- Keeps a wheel axle's locating bearing in its seat, inside a greased gear housing.
- Bearing: 8 x 16 x 4 mm, its face flush with the seat's face. Only the outer ring may be touched, outside 14 mm diameter.
- Seat boss: 26 mm diameter, with three M2 threads on a 10.5 mm radius, 120° apart, 3.5 mm deep.
- A gear turns above the boss, its flat side 1.5 mm from the seat's face. Its 9.6 mm hub reaches down to the bearing's inner ring.
- The pocket round the boss is 40 mm wide.
- Thrust: 76 N outward when the crawler skids round.
- 80 a year.

Only 1.5 mm lies between the bearing and the turning gear, so this is a flat ring 1.2 mm thick, with 0.3 mm left to the gear. Screw heads must not stand proud. They are small-head M2 countersunk screws, whose 3.5 mm heads sink fully into the sheet.

The 14.2 mm hole leaves 0.9 mm of contact on the bearing's outer ring and keeps well clear of the turning hub. The outside is 27.5 mm, a little over the boss, which gives the screw holes metal on both sides.

Each screw carries 76 / 3 = 25 N, 2.5 mm from the bearing's edge, so soft 5052 sheet is strong enough. A laser cuts the ring and its holes in one go; only the countersinks remain.

The part in FreeCAD (millimetres):

```python
"""Bearing retainer."""

import math
import FreeCAD as App
import Part
from FreeCAD import Vector

RETAINER = (14.2, 27.5, 1.2)
RETAINER_SCREW_R = 10.5
CLEARANCE = {1.6: 1.8, 2: 2.2, 2.5: 2.7, 3: 3.4, 4: 4.5}
SMALL_SUNK_HEAD = 1.75  # the head's diameter over the thread's: small-head screws


def polar(r, angle, x=0, y=0):
    return x + r * math.cos(math.radians(angle)), y + r * math.sin(math.radians(angle))


def sunk(at, screw, depth, head):
    """A clearance hole with a countersink."""
    x, y, z = at
    r, mouth, lift = CLEARANCE[screw] / 2, head * screw / 2, 0.3
    neck = z - (mouth - r)
    bottom = z - depth - lift
    shank = Part.makeCylinder(r, neck - bottom, Vector(x, y, bottom))
    sink = Part.makeCone(r, mouth + lift, z + lift - neck, Vector(x, y, neck))
    return shank.fuse(sink)


RETAINER_SCREWS = [polar(RETAINER_SCREW_R, 30 + 120 * k) for k in range(3)]
RETAINER_HOLES = [sunk((x, y, RETAINER[2]), 2, RETAINER[2], SMALL_SUNK_HEAD) for x, y in RETAINER_SCREWS]

retainer = Part.makeCylinder(RETAINER[1] / 2, RETAINER[2])
bore = Part.makeCylinder(RETAINER[0] / 2, RETAINER[2] + 2, Vector(0, 0, -1))
retainer = retainer.cut(bore)
for hole in RETAINER_HOLES:
    retainer = retainer.cut(hole)

result = retainer.removeSplitter()
Part.show(result)
```
